In a water monitor's elevation swivel a hardened race ring sits in an aluminium housing, and this part keeps it there. Distances are from the barrel's middle, outward.

- The housing has an M90 × 1 internal thread from 56 mm, its end face, to 61 mm.
- The race ring's shoulder faces the barrel at 61 mm and reaches 87 mm across; its nose, 77.7 mm across, runs through to 56 mm.
- Test pressure pulls housing and ring apart with up to 2.7 kN.
- The tee's end, 76 mm across, stands at 54 mm. The part must come off over it, with a tool that reaches past the tee.
- Nothing may stand out of the housing's face.
- Rain and road spray; 400 a year.

The load is small for such a large thread: 2.7 kN on about 980 mm² of contact with the ring is under 3 MPa. Aluminium 6061 is therefore enough, and it matches the housing. The part is a plain turned ring, anodised, with its outer face painted.

It is 5 mm thick, which fills the thread and ends flush with the housing. The 78 mm bore clears the race ring's nose by 0.15 mm a side and the tee by 1 mm, so the nut can back off over the tee.

A hexagon would stand out of the housing's face. Two 3 mm holes at 41.7 mm radius take a pin spanner; their inner edges lie 2.2 mm outside the tee. They go right through, which makes them simple to drill. Chamfers at both ends of the thread help such a fine pitch to start.

Nothing in the nut's shape stops it from working loose on the road. It therefore goes in with a few drops of removable, low-strength thread locker, which the pin spanner can still break.

The part in CadQuery (millimetres):

```python
"""Race nut."""

import cadquery as cq

SEAM = 56
CROSS_R = 38
NUT_THREAD = 90
NUT_END = 61
NUT_BORE, NUT_HOLES_R, NUT_HOLES_ANGLE = 2 * CROSS_R + 2, 41.7, 165  # it backs off over the tee's end, by a pin spanner
PEG_D = 3


def race_nut_section():
    r, bore = NUT_THREAD / 2, NUT_BORE / 2
    return [(r - 0.7, SEAM), (r, SEAM + 0.4), (r, NUT_END - 0.4), (r - 0.7, NUT_END), (bore + 0.4, NUT_END), (bore, NUT_END - 0.4), (bore, SEAM)]


peg_holes = (
    cq.Workplane("XY")
    .polarArray(NUT_HOLES_R, NUT_HOLES_ANGLE, 360, 2)
    .circle(PEG_D / 2)
    .extrude(NUT_END)
)

nut = (
    cq.Workplane("XZ")
    .polyline(race_nut_section())
    .close()
    .revolve(360, (0, 0, 0), (0, 1, 0))
    .cut(peg_holes)
)

result = nut
```
